A robot's deck has to stand 72 mm above its chassis tub, carried along both long sides. Design the piece for one side; it must suit either, so we need 120 a year.

Measure from the tub's top edge at the outer wall, mid-length. The tub is 520 long and has a lip running 24 mm inward, with M5 nuts 15 in from the wall at ±75 and ±225 along. The deck's M6 nuts are 18 outside the wall at ±90 and ±230. End panels screw on with M4 at ±243 along, 19 and 53 up.

A cover plate of 184 × 56 closes an opening in this piece, centred 36 up, with M4 screws at ±83. On one side that plate carries a 32 mm switch (nut 36 across flats) and two fuse holders at ±52 (nuts 26 across flats), whose bodies pass through.

Tyres turn 25 mm outside the wall, up to 47 high. Deck and mast weigh 27 kg; when the robot leans, one side may take all 270 N. It gets splashed.

The tub's nuts lie inside the wall and the deck's outside it, so a Z section joins them with two bends. The lower flange runs 24 mm inward over the lip, the web stands flush with the wall, and the upper flange runs 32 mm outward, well above the tyres.

I use 2 mm 5052, laser-cut, bent and powder coated against splashes. With all 270 N on one side, the deck screws act 19 mm from the web's middle, which gives 5.1 N m. Beside the opening and its nut holes 365 mm of web is left, with a section modulus of 243 mm³, so the stress is 21 MPa.

The opening is 144 × 44 with 10 mm corners. It passes the switch's nut, 42 over its corners, and both fuse nuts, and the cover overlaps it all round. Pressed-in M4 nuts beside it let the cover be removed from outside. The hole pattern is symmetrical along the length, so one piece serves both sides when turned round.

CAD program (FreeCAD, mm):

```python
"""Riser side. A Z section on the tub's lip that carries the deck. Origin: under its web's outer face; +x is outward."""

import FreeCAD as App
import Part
from FreeCAD import Vector

CLEAR = {3: 3.4, 4: 4.5, 5: 5.5, 6: 6.6, 8: 9}  # ISO 273 clearance holes
CLINCH = {4: 5.4, 5: 6.4, 6: 8.7}
TUB_W = 260
TUB_L = 520
TUB_TOP = 203
TUB_LIP = 24
RISER_T = 2
RISER_FLANGE = 32
RISER_SCREW_X = 115
RISER_SCREW_Y = (-225, -75, 75, 225)
RISER_TAB_Y, RISER_TAB_Z = 243, (222, 256)
DOOR_OPENING = (144, 44)
DOOR_Z = 239
DOOR_SCREW_Y = 83
DECK_BOTTOM = 275
FLOOR_SCREW_X = 148
FLOOR_SCREW_Y = (-230, -90, 90, 230)
TUB_HALF = TUB_W / 2
TUB_END = TUB_L / 2
X, Y, Z = Vector(1, 0, 0), Vector(0, 1, 0), Vector(0, 0, 1)
BOTH = (-1, 1)


def drill(shape, d, depth, points, way=Z):
    """Holes into the face that looks the given way."""
    return shape.cut([Part.makeCylinder(d / 2, depth, Vector(*p), way * -1) for p in points])


def round_bends(shape, radius, corners):
    """Fillets the lengthwise edges through the given x, z corners."""
    middles = [Vector(x, 0, z) for x, z in corners]
    edges = [e for e in shape.Edges if any(e.CenterOfMass.distanceToPoint(m) < 0.01 for m in middles)]
    return shape.makeFillet(radius, edges)


high = DECK_BOTTOM - TUB_TOP
section = [
    (-TUB_LIP, 0),
    (0, 0),
    (0, high - RISER_T),
    (RISER_FLANGE, high - RISER_T),
    (RISER_FLANGE, high),
    (-RISER_T, high),
    (-RISER_T, RISER_T),
    (-TUB_LIP, RISER_T),
]
profile = Part.makePolygon([Vector(x, TUB_END, z) for x, z in section + section[:1]])
side = Part.Face(profile).extrude(Y * -TUB_L)

# Inside radii of the bends are the sheet's thickness
side = round_bends(side, 2 * RISER_T, [(0, 0), (-RISER_T, high)])
side = round_bends(side, RISER_T, [(-RISER_T, RISER_T), (0, high - RISER_T)])

side = drill(side, CLEAR[5], RISER_T, [(RISER_SCREW_X - TUB_HALF, y, RISER_T) for y in RISER_SCREW_Y])
side = drill(side, CLEAR[6], RISER_T, [(FLOOR_SCREW_X - TUB_HALF, y, high) for y in FLOOR_SCREW_Y])
side = drill(side, CLEAR[4], RISER_T, [(0, s * RISER_TAB_Y, z - TUB_TOP) for s in BOTH for z in RISER_TAB_Z], X)

# for the switch panel on the left, and a door on the right
width, height = DOOR_OPENING
opening = Part.makeBox(RISER_T, width, height, Vector(-RISER_T, -width / 2, DOOR_Z - TUB_TOP - height / 2))
opening = opening.makeFillet(10, [e for e in opening.Edges if abs(e.Length - RISER_T) < 0.01])
side = side.cut(opening)
side = drill(side, CLINCH[4], RISER_T, [(0, s * DOOR_SCREW_Y, DOOR_Z - TUB_TOP) for s in BOTH], X)

result = side
Part.show(result)
```
